- Half of a housing round a small motor drive on an arm's forearm; carries the operator's buttons.
- Datum: forearm axis; x from the elbow towards the hand, y towards the operator, z up.
- Other half: meets at y = 0, x 72 to 136, z -47 to 53, corners R4; screws 2.2 mm come through at (131, 48), (77, 48), (131, -42).
- A Ø25 tube turns through the front; the drive's fixed Ø28 nose leaves at the rear.
- The drive's rear face is at x = 75, with an M3 thread at y 14.2, z -11.9. Its motor, Ø24 at the end, reaches back to x = 59 at z = -30.
- Buttons on the face at y = 30: Ø10 at (121, 34) and (122, -30); snap-in bodies 13 × 10 at (105, 33) and 13 × 17 at (106, -30).
- Cable guide below: two M3 threads at x 109.8 and 116.2, y 20.
- 100 a year; finger pressure, and a light pull from the cable in the guide.

Finger pressure and the cable's light pull are the only loads, so a 2 mm wall of printed PA12 will do, and printing makes the posts, bosses and odd bulge without a tool.

The motor's end sticks out behind the rear wall. I don't lengthen the whole box for it; a rounded cup reaches back to x = 56.5 and leaves 0.5 mm behind the motor. The front opening is 27 mm, 1 mm clear of the turning tube, and the rear one is 28.6 mm round the fixed nose.

Three posts, 7.6 mm thick, have 1.7 mm pilot holes, in which the other half's screws form their own threads. A small boss inside the rear wall rests on the drive and takes its M3 screw, so the box hangs on metal. The snap-in openings are 0.2 mm larger than the switch bodies, and the joint face stands 0.2 mm back.

The part in FreeCAD (millimetres):

```python
"""Box near half. The origin and z are the brief's, but x runs towards the elbow and y away from the operator, so both change sign."""

import math
import FreeCAD as App
import Part
from FreeCAD import Vector

FORE_D = 25
WALL, SEAM = 2, 0.2  # small covers, and the gap to each side of their seams
BOX_X, BOX_Y, BOX_Z, BOX_EDGE = (-136, -72), 30, (-47, 53), 4
BOX_CUP_X, BOX_CUP_Z, BOX_CUP_R = -56.5, (-30.8, -29.5), 16  # over the roll motor's encoder
GUIDE_AT = (-113, -13)
X, Y, Z = Vector(1, 0, 0), Vector(0, 1, 0), Vector(0, 0, 1)
CLEAR = {2: 2.4, 2.5: 2.9, 3: 3.4, 4: 4.5, 5: 5.5, 6: 6.6}


def polar(r, angle):
    return (r * math.cos(math.radians(angle)), r * math.sin(math.radians(angle)))


def post(spots, way, d, height):
    return [Part.makeCylinder(d / 2, height, Vector(*s), way) for s in spots]


def hole(spots, way, d, depth):
    """Holes whose mouths lie at spots, on a face that looks along way."""
    return post(spots, way * -1, d, depth)


def moved(spots, by):
    return [Vector(*s) + by for s in spots]


def box_body(inset=0):
    body = Part.makeBox(
        BOX_X[1] - BOX_X[0] - 2 * inset,
        2 * (BOX_Y - inset),
        BOX_Z[1] - BOX_Z[0] - 2 * inset,
        Vector(BOX_X[0] + inset, inset - BOX_Y, BOX_Z[0] + inset),
    )
    body = body.makeFillet(BOX_EDGE - inset, body.Edges)

    r = BOX_CUP_R - inset
    low, high = BOX_CUP_Z
    start, end = BOX_X[1] - 2 * BOX_EDGE, BOX_CUP_X - inset
    outline = Part.Wire([
        Part.Arc(Vector(start, -r, low), Vector(start, 0, low - r), Vector(start, r, low)).toShape(),
        Part.LineSegment(Vector(start, r, low), Vector(start, r, high)).toShape(),
        Part.Arc(Vector(start, r, high), Vector(start, 0, high + r), Vector(start, -r, high)).toShape(),
        Part.LineSegment(Vector(start, -r, high), Vector(start, -r, low)).toShape(),
    ])
    cup = Part.Face(outline).extrude(X * (end - start))
    rim = [e for e in cup.Edges if e.CenterOfMass.x > end - 0.01]
    cup = cup.makeFillet(BOX_EDGE + 1 - inset, rim)
    return body.fuse(cup).removeSplitter()


PILOT = {2.2: 1.7, 2.9: 2.3}  # holes for thread-forming screws in nylon
BOX_BUTTON_HOLE = 10.2
ROLL_FACE = -119
ROLL_BOSS = 44
ROLL_NOSE_D = 28
SMALL_STOP_R = 18.5
SMALL_LOBES = [polar(SMALL_STOP_R, a) for a in (50, -50)]
BOX_BUTTONS = [(-121, -BOX_Y, 34), (-122, -BOX_Y, -30)]
BOX_SWITCHES = [((-105, -BOX_Y, 33), 15, 12), ((-106, -BOX_Y, -30), 15, 19)]  # centre, width, height
BOX_POSTS = [(-131, 0, 48), (-77, 0, 48), (-131, 0, -42)]
GUIDE_SCREWS = [(side * 3.2, -7, 0) for side in (-1, 1)]


def box_screws(side):
    return [(BOX_X[1], -y, -x) for x, y in SMALL_LOBES if y * side < 0]


def box_near_shell():
    within = box_body(1)
    posts = [p.common(within) for p in post(BOX_POSTS, Y * -1, 7.6, BOX_Y)]
    shell = box_body().cut(box_body(WALL))
    shell = shell.cut(Part.makeBox(200, 100, 200, Vector(-200, -SEAM, -100)))
    shell = shell.fuse(posts).removeSplitter()
    shell = shell.cut(
        hole([(BOX_X[0], 0, 0)], X * -1, FORE_D + 2, WALL + 1)
        + hole([(BOX_CUP_X, 0, 0)], X, ROLL_NOSE_D + 0.6, BOX_CUP_X - BOX_X[1] + WALL + 1)
    )
    screws = box_screws(-1)
    shell = shell.fuse(post(moved(screws, X * -1), X * -1, 7, BOX_X[1] - ROLL_FACE - ROLL_BOSS - 1))
    return shell.removeSplitter().cut(hole(screws, X, CLEAR[3], 4))


def guide_screws():
    return moved(GUIDE_SCREWS, Vector(*GUIDE_AT, BOX_Z[0] + WALL))


def make_box_near_half():
    cuts = hole(guide_screws(), Z, CLEAR[3], WALL)
    cuts += hole(BOX_POSTS, Y, PILOT[2.2], 9)
    cuts += hole(BOX_BUTTONS, Y * -1, BOX_BUTTON_HOLE, WALL + 1)
    for (x, y, z), wide, high in BOX_SWITCHES:
        corner = Vector(x - wide / 2 + 0.9, y - 1, z - high / 2 + 0.9)
        cuts.append(Part.makeBox(wide - 1.8, WALL + 2, high - 1.8, corner))
    return box_near_shell().cut(cuts).removeSplitter()


result = make_box_near_half()
Part.show(result)
```
